The operator's touchscreen and buttons sit on the front of a steel box on a post. Design the removable front that carries them.

Datum: centre of the front, seen as y across and z up.
- The box's open side is 300 mm wide and 185 mm high. Two flat clasps bridge the joint, one on each side wall. Each holds the front by two M4 screws, 10 mm from the joint at z = -65 and 15, which need threads inside.
- Touchscreen: frame 204 x 150 mm, body 174 x 124 mm and 30 mm deep, centred at y = -30. It is held from behind by four M4 screws at ±95, ±69 from its centre.
- Three 22 mm control units at y = 108, z = 52, 0 and -52. Their bodies reach 40 mm back, and the box behind is 100 mm deep.
- The stop button gets struck by hand; people brush past the corners.
- 12 a year.

A shallow folded tray suits this: a front face with four walls that meet the box's edge. I make it 300 x 185 mm to match and 37 mm deep, so the 30 mm touchscreen body stays inside it. The control units reach a few millimetres into the box, which has room.

The sheet is 1.9 mm DC01 steel. With walls on all four sides the face stands up to blows on the stop button.

The screen opening is 176 x 126 mm, 1 mm clear all round the body and well covered by its frame. The control holes are 22.4 mm. Sheet this thin cannot hold M4 threads, so the side walls have 5.4 mm holes for pressed-in nuts, 10 mm from the joint.

The walls stop 5.7 mm short of each corner to let the folds form, and the corners are ground off by 0.5 mm so that nobody is scratched. Laser cutting and folding need no special tool, and powder coating finishes the lid.

The part in FreeCAD (millimetres):

```python
"""Screen lid.

The brief's datum, the centre of the front's outer face, lies here at x = 90, y = 0, z = 592.5; x points out of the front, toward the operator.
"""

import math
import FreeCAD as App
import Part
from FreeCAD import Vector

PX, PY, PZ = Vector(1, 0, 0), Vector(0, 1, 0), Vector(0, 0, 1)
NX = Vector(-1, 0, 0)


def grid(xs, ys, zs):
    return [Vector(x, y, z) for x in xs for y in ys for z in zs]


def pair(offset, about=0):
    return about - offset, about + offset


CLEARANCE = {3: 3.4, 4: 4.5, 5: 5.5, 6: 6.6, 8: 9, 10: 11}
SHEET = 1.9
CLINCH = {4: (5.4, 7.9, 2), 6: (8.7, 11, 4)}  # self-clinching nuts: shank, body, height
GROUND_EDGE = 0.5  # the chamfer that is ground on cut edges
SCREEN_LID = App.BoundBox(53, -150, 500, 90, 150, 685)
MID_Z = SCREEN_LID.Center.z
SCREEN_BOX_CORNER = 3 * SHEET  # each flange ends this far from the corner, where one bevel breaks the edges of both
CLASP_X, CLASP_Z = SCREEN_LID.XMin, MID_Z - 25
CLASP_SCREWS = grid([CLASP_X + 10], [SCREEN_LID.YMin], pair(40, CLASP_Z))
DISPLAY_Y = -30
DISPLAY_HOLE = (176, 126)
DISPLAY_SCREWS = grid([SCREEN_LID.XMax], pair(95, DISPLAY_Y), pair(69, MID_Z))
BUTTON_D, BUTTON_PLACES = 22, [Vector(SCREEN_LID.XMax, 108, MID_Z + k * 52) for k in (1, 0, -1)]  # IEC 60947-5-1, 22 mm


def boss(diameter, starts, way, length):
    return [Part.makeCylinder(diameter / 2, length, p, way) for p in starts]


def bent(origin, way, across, depth, thickness, length):
    """Sheet folded through square turns into a channel that opens toward -x; the inner radius is one thickness."""
    axis = way.cross(NX)
    start = origin - axis * (length / 2)
    flat = across / 2 - 2 * thickness  # the folds' centres lie this far out
    height = 2 * thickness

    def at(u, v):
        return start + way * u + NX * v

    def side(radius):
        """One face of the sheet, from the left flange's edge to the right one's."""
        bend = radius * math.sqrt(0.5)
        a, b = at(-flat - radius, depth), at(-flat - radius, height)
        c, d = at(-flat, height - radius), at(flat, height - radius)
        e, f = at(flat + radius, height), at(flat + radius, depth)
        edges = [
            Part.LineSegment(a, b).toShape(),
            Part.Arc(b, at(-flat - bend, height - bend), c).toShape(),
            Part.LineSegment(c, d).toShape(),
            Part.Arc(d, at(flat + bend, height - bend), e).toShape(),
            Part.LineSegment(e, f).toShape(),
        ]
        return edges, a, f

    outside, outer_left, outer_right = side(2 * thickness)
    inside, inner_left, inner_right = side(thickness)
    wire = Part.Wire(
        outside
        + [Part.LineSegment(outer_right, inner_right).toShape()]
        + inside[::-1]
        + [Part.LineSegment(inner_left, outer_left).toShape()]
    )
    return Part.Face(wire).extrude(axis * length)


def pan(origin, width, length, depth, thickness):
    """A sheet with four flanges toward -x and a relief in each corner."""
    upright = bent(origin, PY, width, depth, thickness, length - 6 * thickness)
    level = bent(origin, PZ, length, depth, thickness, width - 6 * thickness)
    return upright.fuse(level).removeSplitter()


def window(centre, size, depth, radius=2):
    corner = centre - Vector(depth, size[0] / 2, size[1] / 2)
    box = Part.makeBox(depth, size[0], size[1], corner)
    return box.makeFillet(radius, [e for e in box.Edges if e.BoundBox.XLength > depth / 2])


def bevel_corners(case, edge):
    bevels = []
    for p in grid([case.XMin], (case.YMin, case.YMax), (case.ZMin, case.ZMax)):
        across = math.copysign(SCREEN_BOX_CORNER + edge, p.y)
        down = math.copysign(SCREEN_BOX_CORNER + edge, p.z - case.Center.z)
        outline = Part.makePolygon([p, p - PY * across, p - PZ * down, p])
        bevels.append(Part.Face(outline).extrude(PX * case.XLength))
    return bevels


LID_FACE = Vector(SCREEN_LID.XMax, 0, MID_Z)
edge = GROUND_EDGE

lid = pan(LID_FACE, SCREEN_LID.YLength, SCREEN_LID.ZLength, SCREEN_LID.XLength, SHEET)
cuts = bevel_corners(SCREEN_LID, edge)
cuts.append(window(LID_FACE + PY * DISPLAY_Y, DISPLAY_HOLE, SHEET))
cuts += boss(BUTTON_D + 0.4, BUTTON_PLACES, NX, SHEET)
cuts += boss(CLEARANCE[4], DISPLAY_SCREWS, NX, SHEET)
cuts += boss(CLINCH[4][0], CLASP_SCREWS, PY, SCREEN_LID.YLength)  # through both side flanges
for tool in cuts:
    lid = lid.cut(tool)

result = lid.removeSplitter()
Part.show(result)
```
